A rubber nose pad on a pair of sport sunglasses has two wings that the wearer bends to fit. This hidden piece makes them keep their shape. A finger 20 mm down a wing should need 4 to 15 N to move it, by at least 2 mm either way.

Datum: midway between two screws, one 1.4 mm above and one 1.4 mm below. They are 1.4 mm in diameter with 2 mm heads, and clamp the piece against a flat oblong neck 3.2 mm wide and 6 mm high. The screws are 4 mm long and need 3 mm of bite in the neck.

The rubber is moulded round the piece. The outer faces of the wings start 5.7 mm off centre at datum height and slope outward 25 degrees from upright, down to 23 mm below; the wings are about 3 mm thick around the piece. The mould has to grip the piece at its middle and at its far ends, which stay bare to sweat. 50,000 a year.

The piece must yield under a finger and stay put, so spring metal is out. I take quarter-hard nickel silver strip, 0.8 mm thick, which leaves the screws 3.2 mm of bite. It is lacquered because the places that the mould grips stay bare.

An oblong plate, 4 mm wide and 6.8 mm high, covers the neck and has two 1.5 mm holes. From it a leg runs down each wing, parallel to the outer face, to a round end centred 17.9 mm below the datum. The legs are 1.2 mm wide, one and a half thicknesses, which still blanks cleanly. They bend on edge: 0.8 x 1.2²/4 x 350 MPa = 101 N·mm, or 5 N at 20 mm. That is near the low end, and fully annealed strip would fall to about 3 N, so the temper has to be specified: quarter-hard, with a yield strength of at least 280 MPa, which gives 4 N.

A compound die pierces and blanks it in one stroke, with the blanks nested along the strip. Tumbling takes off the burrs before lacquering.

The part in FreeCAD (millimetres):

```python
"""Pad core. The brief's datum is at x = 0, z = 28.9; the piece lies against the neck at y = 8.2."""

import math
import FreeCAD as App
import Part
from FreeCAD import Vector

PAD_SCREW = (1.4, 0.3, 4, 2, 0.8, 0.35)
SCREW_PLAY = 0.1
NOSE_FOOT = 4
NECK_Z, SCREW_PITCH = 28.9, 2.8  # two screws, one above the other, keep the pad from turning
PAD_HALF = 16.9
PAD_SLOPE = 25
CORE_Y, CORE_T, CORE_EYE, CORE_LEG, CORE_INSET, CORE_END = 8.2, 0.8, 4, 1.2, 1.3, 11


def tan(angle):
    return math.tan(math.radians(angle))


def leg_x(half, slope, z, inset=0):
    """Where a leg of the nose passes height z."""
    return half - (z - NOSE_FOOT) * tan(slope) - inset / math.cos(math.radians(slope))


def polar(center, radius, angle):
    """The point at this radius and angle from the center."""
    a = math.radians(angle)
    return center + Vector(radius * math.cos(a), 0, radius * math.sin(a))


def line(start, end):
    return Part.LineSegment(start, end).toShape()


def arc(center, radius, start, middle, end):
    """An arc round the center, through these three angles."""
    return Part.Arc(*[polar(center, radius, angle) for angle in (start, middle, end)]).toShape()


def plate(edges):
    """The closed outline, as thick as the core."""
    return Part.Face(Part.Wire(edges)).extrude(Vector(0, CORE_T, 0))


def pad_screw_places():
    return [Vector(0, CORE_Y, NECK_Z + way * SCREW_PITCH / 2) for way in (-1, 1)]


def round_screws(width):
    """An upright slot round both pad screws."""
    low, high = pad_screw_places()
    radius = width / 2
    return plate([
        arc(high, radius, 0, 90, 180),
        line(polar(high, radius, 180), polar(low, radius, 180)),
        arc(low, radius, 180, 270, 360),
        line(polar(low, radius, 0), polar(high, radius, 0)),
    ])


def core_legs():
    """Two legs, joined at the neck, with round knees and ends."""
    knee, end = leg_x(PAD_HALF, PAD_SLOPE, NECK_Z, CORE_INSET), leg_x(PAD_HALF, PAD_SLOPE, CORE_END, CORE_INSET)
    bend, half = CORE_EYE / 2, CORE_LEG / 2
    center = Vector(knee - bend * tan((90 - PAD_SLOPE) / 2), CORE_Y, NECK_Z - bend)
    foot = Vector(end, CORE_Y, CORE_END)
    middle = (90 + PAD_SLOPE) / 2
    top, bottom = Vector(0, CORE_Y, NECK_Z + half), Vector(0, CORE_Y, NECK_Z - half)
    leg = plate([
        line(top, polar(center, bend + half, 90)),
        arc(center, bend + half, 90, middle, PAD_SLOPE),
        line(polar(center, bend + half, PAD_SLOPE), polar(foot, half, PAD_SLOPE)),
        arc(foot, half, PAD_SLOPE, PAD_SLOPE - 90, PAD_SLOPE - 180),
        line(polar(foot, half, PAD_SLOPE - 180), polar(center, bend - half, PAD_SLOPE)),
        arc(center, bend - half, PAD_SLOPE, middle, 90),
        line(polar(center, bend - half, 90), bottom),
        line(bottom, top),
    ])
    return leg.fuse(leg.mirror(Vector(0, 0, 0), Vector(1, 0, 0))).removeSplitter()


def make_pad_core():
    """A plate for the screws, with two legs."""
    thread = PAD_SCREW[0]
    reach = (CORE_EYE + CORE_T) / 2
    core = core_legs().fuse(round_screws(CORE_EYE)).removeSplitter()
    corners = [
        edge
        for edge in core.Edges
        if edge.BoundBox.YLength > CORE_T / 2
        and abs(edge.CenterOfMass.x) < reach
        and abs(edge.CenterOfMass.z - NECK_Z) < CORE_LEG
    ]
    holes = [
        Part.makeCylinder((thread + SCREW_PLAY) / 2, CORE_T, place, Vector(0, 1, 0))
        for place in pad_screw_places()
    ]
    return core.makeFillet(CORE_T / 2, corners).cut(holes)


result = make_pad_core()
Part.show(result)
```
